A scanning sensor, 105 mm across, needs a firm seat on an outdoor robot, 100 a year. It has three M4 threads on a 70 mm circle in its base, and its window starts 17 mm above that base. The seat stands on a flat metal shelf, fixed by screws from below; a lead grommet in the centre pokes 2 mm up and is 22 mm across. A plastic ledge surrounds the seat, with a 117.5 mm round opening and its top face 8 to 9 mm above the shelf. At the rear the opening runs on into a slot 30 mm wide, for the leg of the sensor's cap; the leg is 28 mm wide, stands on the shelf, and its front is 63 mm from the seat's axis. Soft sponge under the ledge hugs seat and leg. Rain running down the sensor must not drop into that opening, and the ledge must not touch or shift the sensor.

Alignment comes first, so the sensor stands on the shelf through solid metal and the ledge stays free. I turn the seat from 6061 bar and powder coat it, with the bore and both faces of the floor masked. A coat of 0.06 to 0.1 mm would take 0.12 to 0.2 mm off the bore, which has only 0.2 mm to spare, and would lie between the faces that align the sensor.

An 8 mm floor spaces the sensor off the shelf, with three 4.5 mm holes for the long screws and a 24 mm centre hole that clears the grommet. A collar with a 105.2 mm bore rises to 25 mm. That is exactly 8 + 17, so it shields the sensor's base and ends where the window begins.

The collar's outside is 116 mm, which leaves 0.75 mm to the ledge all round, except at the slot. A thin skirt, 124 mm across, starts 9.5 mm above the shelf, just over the ledge. It overlaps the round opening by about 3 mm and sheds the rain outward, and a 3.5 mm blend above it leaves no corner for water.

Metal alone would let rain in at two places, and silicone closes both before the ledge goes on; it is a neutral one, as the bore is bare aluminium. At the slot the skirt ends 1 mm short of the leg, so what it sheds there would drop in: silicone fills the 5 to 7 mm between collar and leg, from the shelf up to the skirt and no wider than the leg. It is pressed in with a fine nozzle from the side, until it shows all along the skirt's edge. The sponge closes what is left on each side. The 0.1 mm gap round the sensor would draw rain down to the centre hole: a bead runs round the collar's mouth, level with its top so that the window stays clear. The mouth has a 2 mm chamfer to hold that bead; the usual 0.5 mm would leave only a smear. To change the sensor, both are cut and laid anew.

The part in CadQuery (millimetres):

```python
"""Lidar seat."""

import cadquery as cq

LIDAR_D = 105
LIDAR_PCD = 70
CAP_D = 116
COLLAR_TOP = 681
SEAT_FLOOR = 8
COLLAR_SKIRT = (62, 665.5, 3.5)  # radius, underside and blend: it sheds the rain over the gap in the ledge
SHELF_TOP = 656
CLEAR = {2.5: 2.9, 3: 3.4, 4: 4.5, 5: 5.5, 6: 6.6, 8: 9}

r, bore, top, floor = CAP_D / 2, LIDAR_D / 2 + 0.1, COLLAR_TOP - SHELF_TOP, SEAT_FLOOR
skirt, under, blend = COLLAR_SKIRT[0], COLLAR_SKIRT[1] - SHELF_TOP, COLLAR_SKIRT[2]
# neutral silicone fills the chamfer at the collar's mouth, and the space under the skirt between collar and leg
seat = (
    cq.Workplane("XZ")
    .moveTo(12, 0)
    .lineTo(r - 0.5, 0)
    .lineTo(r, 0.5)
    .lineTo(r, under)
    .lineTo(skirt, under)
    .lineTo(skirt, under + 1)
    .lineTo(r + blend, under + 1)
    .tangentArcPoint((-blend, blend))
    .lineTo(r, top - 1.5)
    .lineTo(r - 1.5, top)
    .lineTo(bore + 2, top)
    .lineTo(bore, top - 2)
    .lineTo(bore, floor)
    .lineTo(12, floor)
    .close()
    .revolve(360, (0, 0, 0), (0, 1, 0))
)
seat = (
    seat.copyWorkplane(cq.Workplane("XY", origin=(0, 0, floor)))
    .polarArray(LIDAR_PCD / 2, 0, 360, 3)
    .hole(CLEAR[4])
)

result = seat
```
